Holds the swinging tether socket at the back of a pipe crawler. All places are measured from the swing axis and the centre plane.

- Hull: a flat face 36 mm ahead, reaching from 16 mm above to 44 mm below. It has four M5 threads 9 mm each side, 9 mm above and 14 mm below.
- Deck: lies on the hull, 16 mm above the axis, and reaches 2 mm behind the hull's face. It is sealed to the hull and goes on after the fork.
- Swinging barrel: 22 mm radius, 34.4 mm wide over its bushes. From 17.5 mm along it, it is a full 44 mm round, so the cheeks must end short of that. It goes from level to 90 degrees upward and must be stopped at both ends.
- Pivot pins: one from each side, 13 mm thick up to 21 mm out, then 14 mm up to 31 mm, where a plate on each side retains them. Two M3 screws hold each plate, one 24 mm ahead and 6 mm above, one 29 mm ahead and 12 mm below. The pins carry O-rings.
- The tether's cores leave the hull by a 5 mm hole, 24 mm to the right at axis height, and enter the right pin there. This way must stay dry at 10 m.
- A rescue pull of 2,900 N comes through the pins, straight back.
- The fork is earthed from the hull, through a serrated washer 0.6 mm thick under each M5 head.
- A 6.5 mm eye crosses both cheeks, 17 mm ahead and 22 mm below.
- 150 a year.

Two cheeks share the pull, 1,450 N each. One 6061-T6 block is milled to profile and slotted, so both pin bores are cut in line.

The slot is 34.6 mm wide, 0.1 mm clear of the bushes on each side. Its floor and its back both lie 22.1 mm from the axis. The barrel rests on the floor when level and meets the back when upright, so no stop pieces are needed.

The cheeks are 13.7 mm thick, with 7 mm of metal behind the pin: 1,450 / (2 × 7 × 13.7) = 7.6 MPa. The bores step from 14 to 13 mm through a cone, which leads the inner O-ring in.

The four M5 heads are sunk in the slot's back and go in before the barrel. The upper pair takes 2,900 × 14 / 23 / 2 = 883 N a screw. Their seats stay free of anodising for the earth.

A 5 mm bore joins the hull's hole to the right pin, with an O-ring groove round its mouth.

The top lies 0.5 mm under the hull's, 15.5 mm above the axis, to stay clear of the deck's overhang. The 5.5 mm screw holes let the fork sit 0.25 mm high. A top flush with the hull's would then lift the deck and take up to 0.25 mm of its seal's 0.35 mm squeeze. The plates that retain the pins are as high as the hull and reach 1 mm under the deck, so their designer is asked to bring their tops down by 0.5 mm too.

The part in CadQuery (millimetres):

```python
"""Tail fork.

x points to the rear, y to the right and z up. The swing axis lies at x = 236, z = 130, and the centre plane at y = 0.
"""

import cadquery as cq

SIDES = (-1, 1)

METRIC = {3: (0.5, 3.4, 5.5, 6, 2.5), 5: (0.8, 5.5, 8.5, 9.5, 4)}
GROOVE_W = 2.2
GROOVE_DEPTH = 1.15
BOND_WASHERS = {5: (5.3, 9, 0.6)}
AXLE_Z = 103
HULL_REAR = 200
HULL_HALF_HEIGHT = 43
HULL_TOP = AXLE_Z + HULL_HALF_HEIGHT
HULL_RAKE = (157, 17)  # behind the rear axle the underside rises, to this far under the axles' level
SWIVEL = (236, 130)
BARREL_R = 22
TAIL_Y = 31
TAIL_GAP = 17.3
TAIL_TOP = HULL_TOP - 0.5  # clear of the deck's overhang, even if the fork sits high in its screw holes
TAIL = [(HULL_REAR, AXLE_Z - HULL_RAKE[1]), (250, 105), (250, TAIL_TOP), (HULL_REAR, TAIL_TOP)]
CHEEK_SCREWS, TAIL_SCREWS, TAIL_SEAT = [(212, 136), (207, 118)], [(s * 9, z) for s in SIDES for z in (116, 139)], 208
TAIL_PORT, TAIL_SEAL, TAIL_EYE = (24, SWIVEL[1]), 5, (219, 108)
SWIVEL_STEP = 21


def seat(d, depth, lead=0.4):
    """A bore with a lead-in."""
    return [(d / 2 + lead, 0), (d / 2, lead), (d / 2, depth)]


def tapped(d, depth):
    """A blind thread, and the tapping drill's room under it."""
    pitch = METRIC[d][0]
    drill, end = d - pitch, depth + 1.7 * pitch
    return [(d / 2, 0), (d / 2, depth), (drill / 2, depth), (drill / 2, end), (0, end + 0.3 * drill)]


def cheek_hole(section, point):
    """A hole of a section of (radius, depth), sunk into the right cheek at a point (x, z)."""
    x, z = point
    return (
        cq.Workplane("XY", origin=(x, TAIL_Y, z))
        .polyline([(0, 0)] + [(r, -depth) for r, depth in section])
        .close()
        .revolve(360, (0, 0, 0), (0, 1, 0))
    )


tail = cq.Workplane("XZ").polyline(TAIL).close().extrude(TAIL_Y, both=True).edges(">X and >Z").fillet(12)

# the gap for the barrel
gap_x, gap_z = SWIVEL[0] - BARREL_R - 0.1, SWIVEL[1] - BARREL_R - 0.1
gap = (
    cq.Workplane("XY", origin=(gap_x, 0, gap_z))
    .box(270 - gap_x, 2 * TAIL_GAP, HULL_TOP - gap_z, centered=(False, True, False))
    .edges("|Z")
    .fillet(5.5)
)
tail = tail.cut(gap)

# the screws to the hull
tail = (
    tail.copyWorkplane(cq.Workplane("YZ", origin=(215, 0, 0)))
    .pushPoints(TAIL_SCREWS)
    .cboreHole(METRIC[5][1], METRIC[5][3], 215 - TAIL_SEAT + BOND_WASHERS[5][2])
)

# the swing axis, with a seat and two tapped holes in each cheek
tail = tail.copyWorkplane(cq.Workplane("XZ", origin=(0, -TAIL_Y, 0))).pushPoints([SWIVEL]).hole(13)
step = TAIL_Y - SWIVEL_STEP
cheek_holes = [cheek_hole([*seat(14, step, 0.5), (6.5, step + 0.5), (0, step + 0.5)], SWIVEL)]
cheek_holes += [cheek_hole(tapped(3, 6), point) for point in CHEEK_SCREWS]
for tool in cheek_holes:
    tail = tail.cut(tool).cut(tool.mirror("XZ"))

# the port to the swing axis, and the groove for its O-ring cord
port = cq.Workplane("YZ", origin=(HULL_REAR, 0, 0)).center(*TAIL_PORT)
tail = tail.cut(port.circle(TAIL_SEAL + GROOVE_W / 2).circle(TAIL_SEAL - GROOVE_W / 2).extrude(GROOVE_DEPTH))
tail = tail.cut(port.circle(5 / 2).extrude(SWIVEL[0] - HULL_REAR))

# the eye
tail = tail.copyWorkplane(cq.Workplane("XZ", origin=(0, -TAIL_Y, 0))).pushPoints([TAIL_EYE]).hole(6.5)

result = tail
```
